Four of these hold a plate at 110 °C exactly 18 mm above a moving aluminium platform at about 50 °C, and should pass as little heat as possible. An M4 screw runs down through each from plate to platform, and each takes up to 50 N from a hand pressing on the plate besides the screw's own clamping force. Each must also hold up a 1.5 mm steel sheet, with an 8 mm hole round the screw's axis, so that the sheet's underside stays 4.4 mm below the plate and squeezes a heater against it; 12,000 are needed a year.

Heat decides the material. Moulded in glass-filled PPS, one spacer passes about 0.06 W at 60 K of difference; the same shape in steel would pass more than 8 W. PPS also keeps much of its stiffness at 110 °C under the screw's constant load.

The piece is a stepped sleeve. An 11 mm body reaches up to 13.6 mm, where its shoulder carries the sheet. A 7.5 mm spigot goes on through the sheet's hole to the plate, so the total height of 18 mm sets the plate and the shoulder sets the squeeze, with no adjustment.

The smallest section is the spigot's end, 27 mm², where the hand's 50 N makes 1.9 MPa. The screw presses far harder: tightened to 0.5 N m it pulls with about 625 N, and both together make 25 MPa, which glass-filled PPS bears at 110 °C. The 2 N m usual for an M4 screw in metal would make over 90 MPa and let the hot spigot creep, so the screws must be tightened to 0.5 N m and no more. The bore tapers from 4.8 to 4.4 mm, which clears the screw and lets the piece off a single core pin. The outside has draft both ways from the shoulder, where the mould parts.

CAD program (CadQuery, mm):

```python
"""Spacer."""

import math

import cadquery as cq

plate_t = 10
heater_t = 0.8
sponge_t = 3
sponge_squeeze = 0.9
sheet_t = 1.5
sheet_z = -plate_t - heater_t - sponge_t + sponge_squeeze - sheet_t
spacer_h = 18
spacer_d = 11
spigot_d = 7.5


def drafted(d, length, draft):
    """Radius of a circle of diameter d after narrowing over a length."""
    return d / 2 - length * math.tan(math.radians(draft))


shoulder = spacer_h + plate_t + sheet_z
spacer = (
    cq.Workplane("XZ")
    .polyline(
        [
            (4.8 / 2, 0),
            (drafted(spacer_d, shoulder, 1.5), 0),
            (spacer_d / 2, shoulder),
            (spigot_d / 2, shoulder),
            (drafted(spigot_d, spacer_h - shoulder, 1), spacer_h),
            (drafted(4.8, spacer_h, 0.6), spacer_h),
        ]
    )
    .close()
    .revolve(360, (0, 0, 0), (0, 1, 0))
)

result = spacer
```
